- A coloured ring at the air connection under a spray gun's grip. It marks the connection and covers the bare thread between two fittings.
- Datum: the lower face of the air inlet's 14 mm hexagon, which is 16.2 mm over its corners.
- The inlet's G1/4 thread, 13.16 mm over its crests, runs down from there. The ring goes on over it before the next fitting.
- That fitting, 17.6 mm across at its edge, ends up 4.5 mm from the datum. It seals on a copper washer deeper inside and must be free to tighten on it.
- No load. Knocks, paint mist and thinner.
- 8,000 a year.

The ring must never carry the joint: if it filled the gap, the fitting would land on it before squeezing its copper washer. So it is 4 mm long in a 4.5 mm gap and lies loose.

The bore is 13.3 mm, just enough to slip over the 13.16 mm thread. The outside is 16.5 mm, which covers the hexagon's corners yet stays inside the edge of the fitting below, where knocks are less likely to reach it. The lower outer edge is rounded by 1 mm.

I turn it from red acetal. The colour goes right through, so scratches don't remove the mark, and thinner doesn't soften it.

CAD program (OpenSCAD, mm):

```openscad
// Marker ring. Z = 0 is the hexagon's lower face, and Z points down along the thread.

$fn = 96;

HOSE_THREAD_END = 8.5; // the hexagon's lower face, from its upper one
REGULATOR_AT = 13; // the mouth of the next fitting's thread, from the same face

length = REGULATOR_AT - HOSE_THREAD_END - 0.5;
outer_d = 16.5;
bore_d = 13.3;
fillet_r = 1;

module ring() {
    rotate_extrude()
        polygon(concat(
            [[bore_d / 2, 0], [outer_d / 2, 0]],
            [for (a = [0 : 3.75 : 90])
                [outer_d / 2 - fillet_r + fillet_r * cos(a),
                 length - fillet_r + fillet_r * sin(a)]],
            [[bore_d / 2, length]]
        ));
}

ring();
```
